An air cylinder pulls and pushes a carriage by the carriage's edge. Design the piece that joins the two; 300 a year.

Datum: the cylinder's axis at its front cover face. The cover is 45 mm square, with a collar of 30 diameter standing 15 mm out, and four M6 threads on a 32.5 mm square. The carriage's edge faces the cover. It is a strip 20 mm wide, from 13 to 33 mm in front of the axis, with two M6 threads 23 mm in front of the axis, 28 mm above and below it.

Behind the axis, a fixed base face lies at 25 mm. Fixed rails run 42.5 mm above and below the axis. The rod comes out through the collar, with a joint of 24 diameter on its end.

The force is 804 N at most, in both directions. Screws are tightened to 9 N m. Dust and coolant mist are present.

The cylinder's axis misses the carriage's edge, so the joint must carry an offset pull in little room. A flat plate does it: 56 x 70 x 16 mm, milled from 6061 and anodised. It clears the base by 2 mm and the rails by 7.5 mm.

The thickness follows from the collar. It is 15 long and overlaps the carriage's edge by 2 mm, so 16 mm keeps it from touching. A 30 mm bore centres the cylinder.

The four cylinder screws enter from the carriage side. Two end up under the carriage's edge, so all are sunk 7 mm and fitted first. The two carriage screws enter from the cylinder side, just clear of the cover.

Pulled at 804 N, the plate pries about its front edge, 10 mm from the screws: 804 x 33 / 10 / 2 = 1.3 kN each, against about 7.5 kN of preload.

CAD program (CadQuery, mm):

```python
"""Cylinder bracket.

Origin on the cylinder's axis, in the face that meets the carriage's edge.
The cylinder's cover lies on z = 16; +x points back to the base, +y up.
"""

import cadquery as cq

CLEAR = 6.6
CBORE = 11
CBORE_DEEP = 7
CARRIAGE_Y = 58
CARRIAGE_T = 20
BRACKET_T, BRACKET_W, BRACKET_H, BRACKET_SCREW_PITCH = 16, 56, 70, 56
RAIL_LET = 2
BLOCK_TOP = 40
CYL_OFF = 25
TIE_PITCH = 32.5
COLLAR_D = 30
CARRIAGE_BACK = CARRIAGE_Y + CARRIAGE_T
BASE_Y = CARRIAGE_BACK + BLOCK_TOP - RAIL_LET
CYL_Y = BASE_Y - CYL_OFF


def row(pitch, count=2):
    return [pitch * (k - (count - 1) / 2) for k in range(count)]


TIE_HOLES = [(x, y) for y in row(TIE_PITCH) for x in row(TIE_PITCH)]
BRACKET_HOLES = [(CARRIAGE_Y + CARRIAGE_T / 2 - CYL_Y, y) for y in row(BRACKET_SCREW_PITCH)]


bracket = (
    cq.Workplane("XY")
    .moveTo(CARRIAGE_Y + BRACKET_W / 2 - CYL_Y, 0)
    .rect(BRACKET_W, BRACKET_H)
    .extrude(BRACKET_T)
    .faces(">Z")
    .workplane(origin=(0, 0, 0))
    .hole(COLLAR_D)  # ISO mounting 32
    .faces(">Z")
    .workplane(origin=(0, 0, 0))
    .pushPoints(BRACKET_HOLES)
    .cboreHole(CLEAR, CBORE, CBORE_DEEP)
    .faces("<Z")
    .workplane(origin=(0, 0, 0))
    .pushPoints(TIE_HOLES)
    .cboreHole(CLEAR, CBORE, CBORE_DEEP)
)

result = bracket
```
